- Removable rear cover of a robot's sensor tower. Behind it sits a fanless computer of 25 W that needs air.
- It also has to stop the tower from swaying, as the front is open: people push the top, 298 mm above the walls' feet, sideways with 170 N.
- The two side walls' inner faces are 230 mm apart. Their rear edges lean 13 degrees from upright.
- Each wall has three slots along that edge, 12 mm in from it: 4.5 wide, 54 long, 100 between centres. Count lengths along the edge from the middle slot.
- The leaning edge runs from -127 at the foot to +137 at the top. Leave at least 25 mm open below and 35 above, where cables pass.
- Dry weather only. 60 a year.

To resist sway, a cover has to be fixed along both sides and stay flat between them. This is a shallow channel of 2 mm 5052 sheet, 190 mm long and 230 wide, laser cut, folded twice and powder coated. Its flanges are 21 mm deep and lie against the walls' inner faces.

Three M4 clinch nuts in each flange take screws from outside. They stand at 0 and ±81, within the slots' length, so the cover can settle before it is tightened. They lie 12 mm below the face, which brings that face flush with the walls' edges. A 170 N push, 298 mm above the walls' feet, puts about 170 × 298/230 = 220 N along each flange if the cover alone resists it, some 73 N a screw. Friction has to hold that, since the slots run the same way.

Eighteen slots, each 62 × 5 mm, let the warm air out, some 5,500 mm² in all. They stand in two columns, with an unbroken strip down the middle and one by each flange to carry the shear. The length leaves 32 mm open at the foot and 42 at the top.

CAD program (CadQuery, mm):

```python
"""Tower back."""

import cadquery as cq

CLINCH = {3: 4.2, 4: 5.4, 5: 6.4, 6: 8.7}  # holes for clinch nuts by thread
TOWER_W = 236
SIDE_T = 3
TOWER_T = 2
TOWER_R = 2
EDGE_IN = 12
BACK_L, BACK_FLANGE, BACK_SCREW_PITCH = 190, 21, 81
VENT_Y, VENT_L, VENT_W, VENT_PITCH, VENT_ROWS = 57, 62, 5, 20, 9


def channel(length, flange, screws, drop, thread):
    """A panel that spans the tower: its face at z = 0, its flanges down, with holes for clinch nuts."""
    half = TOWER_W / 2 - SIDE_T
    base = cq.Workplane("XY", origin=(0, 0, -flange))
    inside = (
        base.box(length, 2 * (half - TOWER_T), flange - TOWER_T, centered=(True, True, False))
        .edges("|X and >Z")
        .fillet(TOWER_R)
    )
    panel = (
        base.box(length, 2 * half, flange, centered=(True, True, False))
        .edges("|X and >Z")
        .fillet(TOWER_R + TOWER_T)
        .cut(inside)
        .edges("|Y and <Z")
        .fillet(3)
    )
    holes = (
        cq.Workplane("XZ")
        .pushPoints([(x, -drop) for x in screws])
        .circle(CLINCH[thread] / 2)
        .extrude(half, both=True)
    )
    return panel.cut(holes)


vents = (
    cq.Workplane("XY")
    .rarray(VENT_PITCH, 2 * VENT_Y, VENT_ROWS, 2)
    .slot2D(VENT_L, VENT_W, 90)
    .extrude(-TOWER_T)
)
back = channel(BACK_L, BACK_FLANGE, (-BACK_SCREW_PITCH, 0, BACK_SCREW_PITCH), EDGE_IN, 4).cut(vents)

result = back
```
